- Holds a steel lever flat on a sheet-metal floor and lets it swing 48 degrees.
- Datum: pivot axis at the floor's upper surface, z up (mm).
- Lever: 1.5 thick, hole 9.7, lying on the floor.
- Floor: 1.0 thick, hole 5.1. A surface that the panel slides on lies 1.9 below the datum and must not be touched.
- Wave washer on top of the lever, 12.6 × 10 × 0.2. It gives 15 N at 0.8 high, for friction, and must not be crushed if the lever is lifted.
- Nearest wall 8.8 from the axis; free height 5.5.
- Load from the lever: 500 N sideways.
- Indoors, 50 swaps in ten years; 50,000 a year.
- The joint is closed from below once lever and washer are on.

Two heights matter here: the washer's 0.8, and the 0.9 left under the floor. A rivet with a shoulder fixes the first whatever the closing force.

- **Shoulder.** 9.5 across and 2.3 long, which is lever plus washer. It seats on the floor, so the lever stays free to turn.
- **Head.** 16.5 across, 0.5 or more clear of the wall. A 13 recess holds the washer. The rim round it stands 0.15 over the lever, so a lifted lever meets the rim before it flattens the washer.
- **Tail.** 5 across with a 3.5 bore, so that its thin wall rolls outward. The roll is 7.5 across and 0.6 high and leaves 0.3 below. The ring's area is 10 mm², so 500 N gives 50 MPa in shear.

The piece is cold headed from soft C10C, which upsets and rolls without cracking, and is zinc plated before it is set.

The model, in OpenSCAD:

```openscad
// Pivot rivet.

$fn = 96;

T = 1.0;
LEVER_T = 1.5;
PIVOT_D = 9.5;
PIVOT_HEAD = 16.5;
PIVOT_HEAD_H = 1.5;
RIM_BORE = 13;
RIM_PLAY = 0.15;
TAIL_D = 5;
TAIL_BORE = 3.5;
ROLL_D = 7.5;
ROLL_H = 0.6;
WASHER_H = 0.8;

seat = LEVER_T + WASHER_H;
rim = LEVER_T + RIM_PLAY;
top = seat + PIVOT_HEAD_H;
end = -T - ROLL_H;

// Points of a quarter circle, clockwise from angle a.
function quarter(center, r, a) =
    let (n = $fn / 4)
    [for (i = [0 : n]) center + r * [cos(a - 90 * i / n), sin(a - 90 * i / n)]];

// The pivot rivet as set, from the end of its bore over head, rim and shoulder, and on through the tail to its roll under the sheet-metal floor.
rotate_extrude()
    polygon(concat(
        [
            [TAIL_BORE / 2, -T / 2],
            [0, 0],
            [0, top],
            [PIVOT_HEAD / 2 - 0.4, top],
            [PIVOT_HEAD / 2, top - 0.4],
            [PIVOT_HEAD / 2, rim],
            [RIM_BORE / 2 + 0.2, rim],
            [RIM_BORE / 2, seat],
            [PIVOT_D / 2, seat],
            [PIVOT_D / 2, 0.2],
            [PIVOT_D / 2 - 0.2, 0],
            [TAIL_D / 2, 0],
            [TAIL_D / 2, -T],
            [ROLL_D / 2, -T]
        ],
        quarter([ROLL_D / 2 - 0.5, end + 0.5], 0.5, 0),
        quarter([TAIL_BORE / 2 + ROLL_H, end + ROLL_H], ROLL_H, -90)
    ));
```
